- Side wall between a machine's deck and its hood; it also carries one guard hinge and the guard's lock.
- Datum, mm: x from the middle, y from the rear wall, z from the bench.
- Room: x 208–220, y 64–322. The guard starts at y 323.
- Deck below, z 303; hood above, z 421. Both are held by M4 cap screws at x 212, y 150/265, put in from inside; their heads are 7 across.
- On the inner face, x 208, all M4:
  - upright corner bar: y 74, z 340/385
  - hinge, 0.8 N m: y 293/311, z 389
  - lock, holds 1,000 N: y 303, z 314/368
- The lock's lead runs back along the inside.
- Outside is visible: no screws, soft corners. Oily hands, wiping.
- 30 a year.

Screws have to enter from inside, hinge and lock need deep threads, and the outside stays plain. Thin sheet offers no threads, so I mill the band from 12 mm 6061 plate and powder coat it.

A pocket 200 × 98 mm and 8 mm deep opens the inner face and leaves a 4 mm skin. The screws to deck and hood stand in the middle of that depth, so their 7 mm heads have 0.5 mm to the skin. They pull on 10 mm rims at top and bottom. The pocket also takes the lock's lead, and removes 200 × 98 × 8 mm³ × 2.7 g/cm³ = 0.42 kg.

The plate stays full at both ends: 22 mm behind for the corner bar, 36 mm in front for hinge and lock. Threads there are 7.5 mm deep and do not break through. The lock's 1,000 N puts 500 / 8.8 = 57 MPa of shear on each of its two M4 screws.

The upright outer corners have a 5 mm radius, and a 0.5 mm bevel marks the seam under the hood.

The model, in CadQuery:

```python
"""Right band."""

import cadquery as cq

BOTH = (-1, 1)
PITCH = {2.5: 0.45, 3: 0.5, 4: 0.7, 5: 0.8, 6: 1, 8: 1.25, 10: 1.5}
CLEAR = {2.5: 2.9, 3: 3.4, 4: 4.5, 5: 5.5, 6: 6.6, 8: 9}
DECK_Z = 303
HOOD_W, SIDE_T, SIDE_R, SIDE_POCKET, RIM, SEAM_BREAK = 440, 12, 5, 8, 10, 0.5
HOOD_Y0 = 64
HOOD_Y1 = 322
SEAM_Z = 421
INNER_X = HOOD_W / 2 - SIDE_T
SIDE_SCREW_X, SIDE_SCREW_Y = INNER_X + 4, (150, 265)
JAMB = 12
JAMB_BAND_Z = (340, 385)
PANEL_T = 4
HINGE_Y = 335
HINGE_Z = 410
LEAF_DROP = 21
LEAF_REACH = 33
LEAF_PITCH = 18
LOCK_Y = 309
LOCK_Z = 341


def tap(body, points, d, depth):
    """A blind thread, its core hole two pitches deeper."""
    inner_face = cq.Workplane("YZ", origin=(INNER_X, 0, 0)).pushPoints(points)
    thread = inner_face.circle(d / 2).extrude(depth)
    core = inner_face.circle((d - PITCH[d]) / 2).extrude(depth + 2 * PITCH[d])
    return body.cut(thread).cut(core)


JAMB_Y = HOOD_Y0 + PANEL_T + JAMB / 2
JAMB_POINTS = [(JAMB_Y, z) for z in JAMB_BAND_Z]
LOCK_HOLES = [(LOCK_Y - 6, LOCK_Z + s * 27) for s in BOTH]
LEAF_POINTS = [(HINGE_Y - LEAF_REACH + s * LEAF_PITCH / 2, HINGE_Z - LEAF_DROP) for s in BOTH]

band = (
    cq.Workplane("XY", origin=(INNER_X, HOOD_Y0, DECK_Z))
    .box(SIDE_T, HOOD_Y1 - HOOD_Y0, SEAM_Z - DECK_Z, centered=False)
    .edges("|Z and >X")
    .fillet(SIDE_R)
)

# The seam break runs straight along y, past the rounded corners
seam_break = (
    cq.Workplane("XZ", origin=(0, HOOD_Y1, 0))
    .polyline([
        (HOOD_W / 2, SEAM_Z - SEAM_BREAK),
        (HOOD_W / 2, SEAM_Z),
        (HOOD_W / 2 - SEAM_BREAK, SEAM_Z),
    ])
    .close()
    .extrude(HOOD_Y1 - HOOD_Y0)
)
band = band.cut(seam_break)

pocket = (
    cq.Workplane("XY", origin=(INNER_X, HOOD_Y0 + 22, DECK_Z + RIM))
    .box(SIDE_POCKET, HOOD_Y1 - HOOD_Y0 - 58, SEAM_Z - DECK_Z - 2 * RIM, centered=False)
    .edges("|X")
    .fillet(8)
)
band = band.cut(pocket)

# Screw holes through the bottom and top rims
side_screws = (
    cq.Workplane("XY", origin=(0, 0, DECK_Z))
    .pushPoints([(SIDE_SCREW_X, y) for y in SIDE_SCREW_Y])
    .circle(CLEAR[4] / 2)
    .extrude(SEAM_Z - DECK_Z)
)
band = band.cut(side_screws)

band = tap(band, JAMB_POINTS + LEAF_POINTS + LOCK_HOLES, 4, 7.5)

result = band
```
